Keep dust and splashes out of a robot joint where a plastic cap meets its cast housing. The housing is a Ø122 barrel bored to 114.5 mm and cut off at a 17° slant, so its rim is an ellipse under 4 mm wide. The cap follows the same outline and stops 2 mm above the rim, held by only three M3 screws. Nothing may show outside the barrel or hang into the bore. The cap comes off for service, and the seal should then stay on the housing. 600 are needed a year.

Three small screws on a plastic cap cannot squeeze solid rubber evenly round this rim, so the seal must be soft. I use closed-cell foam, 3 mm thick, which the cap presses to 2 mm, by a third. That takes up small errors of both faces with little force.

A barrel cut at 17° stretches one way by 1 / cos 17°. The ring is therefore an ellipse, 126.9 x 121.4 mm outside. The band is 3 mm wide across the short axis. It stays 0.3 mm inside the barrel's edge and about 0.45 mm clear of the bore, so it neither shows nor hangs in.

It is die-cut flat from sheet with an adhesive back, and stays on the housing when the cap is lifted.

The part in FreeCAD (millimetres):

```python
"""Large gasket."""

import math
import FreeCAD as App
import Part
from FreeCAD import Vector

EDGE = 0.3  # the ring stays so far inside the barrel's edge
CAP_SLANT = 17
GASKET_T = 3
GASKET_W = 3


class Large:
    """Base, shoulder and elbow."""
    barrel = 122


j = Large


def oval(radius):
    ellipse = Part.Ellipse(Vector(0, 0, 0), radius / math.cos(math.radians(CAP_SLANT)), radius)
    return Part.Face(Part.Wire(ellipse.toShape())).extrude(Vector(0, 0, GASKET_T))


result = oval(j.barrel / 2 - EDGE).cut(oval(j.barrel / 2 - EDGE - GASKET_W))
Part.show(result)
```
